Needed: a stiffener for each side of the cable opening in a control cabinet's floor, 400 a year. One part has to serve left and right.

Take x from the cabinet's middle and y back from its front plane. The opening's sides are at x = ±108, and M4 screws stand at x = ±117, with nuts that take a 7 mm socket, 11 in outside diameter. The side walls' inner faces are at x = ±148.5. A rear rail, 14 high, runs between the two stiffeners from x = -124 to 124 and lies at y = 165 to 173. The front of the floor is already stiff.

The floor is 1.52 stainless sheet and may take no more holes. Hands and cables brush past it during wiring.

Cables rub here, so no raw end should face them. The rail is an angle, 14 high and 14 wide, with both ends folded down shut. The closed ends also brace the top flange. Being the same at both ends, it serves the other side when turned half round.

It is 304 sheet, 1.52 thick, to weld to the floor, and is laser cut and folded three times from its top: two ends, then the upright. Small gaps at the corners let the folds pass. As folded, the corners aren't safe to brush past: the upright's cut ends show, and each upper corner is an open notch, about 3 each way, with sharp points. So both corners are filled with TIG weld, seams included, and dressed to a radius of 1, as the model shows them. The other cut edges are deburred before the rail goes into a cabinet.

The upright stands at x = 124, 7 from the screws, where the socket needs 5.5. The flange points outwards and ends 10.5 short of the wall. The length of 100 runs from y = 73 to the rear of the back rail at 173. Further forward the stiff front of the floor takes over.

The model, in OpenSCAD:

```openscad
// Side rail. Angle with both ends folded shut, so that it serves left and right.
// Drawn as the one at x = 124 in the cabinet: here x = 0 is the upright's face towards the opening,
// y = 0 the middle of the length (y = 123 in the cabinet) and z = 0 the floor's upper face.

$fn = 96;

SHEET = 1.52;
BEND = 2 * SHEET;  // outside radius
CORNER_R = 1;  // of the corner welds: outside as dressed, inside as the bead lies
FRAME_FRONT = 73;
FRAME_BACK = 165;
RAIL_H = 14;
SIDE_RAIL_W = 14;
BACK_RAIL_W = 8;
SIDE_RAIL_L = FRAME_BACK + BACK_RAIL_W - FRAME_FRONT;
eps = 0.01;

// Block with the rail's three bends round its top, at the radius given, and CORNER_R at its corners.
// It can run over at the bottom and at the open side, to cut through there.
module block(bend, over = 0) {
    hull()
        for (turn = [0 : 7.5 : 90]) {
            inset = BEND - bend * cos(turn);
            translate([0, 0, -over])
                linear_extrude(height = RAIL_H - BEND + bend * sin(turn) + over)
                    hull() {
                        for (side = [-1, 1])
                            translate([inset + CORNER_R, side * (SIDE_RAIL_L / 2 - inset - CORNER_R)])
                                circle(CORNER_R);
                        translate([SIDE_RAIL_W / 2, inset - SIDE_RAIL_L / 2])
                            square([SIDE_RAIL_W / 2 + over, SIDE_RAIL_L - 2 * inset]);
                    }
        }
}

// Drawn as welded and dressed. Before that, the folded sheet has a gap of 0.2 between the upright
// and each end, and a notch of BEND each way at each upper corner.
module rail() {
    difference() {
        block(BEND);
        block(BEND - SHEET, eps);
    }
}

rail();
```
